Surveyors screw their own satellite receiver, 1.5 kg with a 5/8-11 UNC female thread, onto the top of a boat's mast. Please design the fitting between the two.

The mast is a carbon tube, 32 mm outside and 29 mm inside, and the fitting is never removed from it. The receiver must seat square on a flat face at the tube's end. Sideways knocks reach 30 N. Rain and spray are normal, and the thread is used every working day. We build 100 masts a year.

The receiver's female thread asks for a male stud, standing square on a face. Turning gives both in one piece of stainless steel 316 bar. Bare aluminium would corrode in the wet where the rim touches the carbon, and its thread would wear with daily use. In steel the fitting weighs about 150 g instead of 50 g, a tenth of the receiver's mass.

The stud is 18 mm long. Its first 4 mm is a neck of 12.6 mm, so the receiver runs down fully onto the face; the rest gives about six turns of thread. A knock lands on the receiver, above the stud's tip. Even with 30 N at 150 mm above the face, the neck sees 30 x 150 / 196 = 23 MPa, so strength does not set its size.

Below, a spigot of 28.7 mm enters the tube by 22 mm, with 0.15 mm all round for epoxy. Its end is chamfered to lead it in without scraping the glue off.

Between them a rim 32 mm across and 1.5 mm thick covers the carbon's end and forms the seat. Its upper edge has a 0.4 mm chamfer.

CAD program (build123d, mm):

```python
"""Mast head."""

from build123d import *

MAST_D = 32
MAST_BORE = 29
POLE_THREAD = 15.875
POLE_STUD_L = 18
POLE_RELIEF = (12.6, 4)
MAST_SPIGOT_L = 22
HEAD_RIM = 1.5
GLUE_PLAY = 0.3
HEAD_CHAMFER = 0.4


def outline(*corners):
    """A polygon through (u, v) or (u, v, radius) corners."""
    with BuildSketch() as sketch:
        Polygon(*[c[:2] for c in corners], align=None)
        for corner in corners:
            if len(corner) > 2:
                fillet(sketch.vertices().sort_by_distance((*corner[:2], 0))[0], corner[2])
    return sketch.sketch


def turned(*corners, axis=Axis.Z):
    """A solid of revolution: (r, z) corners about z, or (x, r) corners about x."""
    with BuildPart() as part:
        with BuildSketch(Plane.XZ):
            add(outline(*corners))
        revolve(axis=axis)
    return part.part


def stud(d, length, relief, z, way=1):
    """(r, z) corners of a threaded stud that stands on z: relief, thread and chamfered end."""
    r, neck, c = d / 2, relief[0] / 2, (d - relief[0]) / 2
    return [(neck, z), (neck, z + way * relief[1]), (r, z + way * relief[1]), (r, z + way * (length - c)), (r - c, z + way * length), (0, z + way * length)]


r = (MAST_BORE - GLUE_PLAY) / 2

result = turned((0, -MAST_SPIGOT_L), (r - 1, -MAST_SPIGOT_L), (r, 1 - MAST_SPIGOT_L), (r, 0), (MAST_D / 2, 0),
              (MAST_D / 2, HEAD_RIM - HEAD_CHAMFER), (MAST_D / 2 - HEAD_CHAMFER, HEAD_RIM), *stud(POLE_THREAD, POLE_STUD_L, POLE_RELIEF, HEAD_RIM))
```
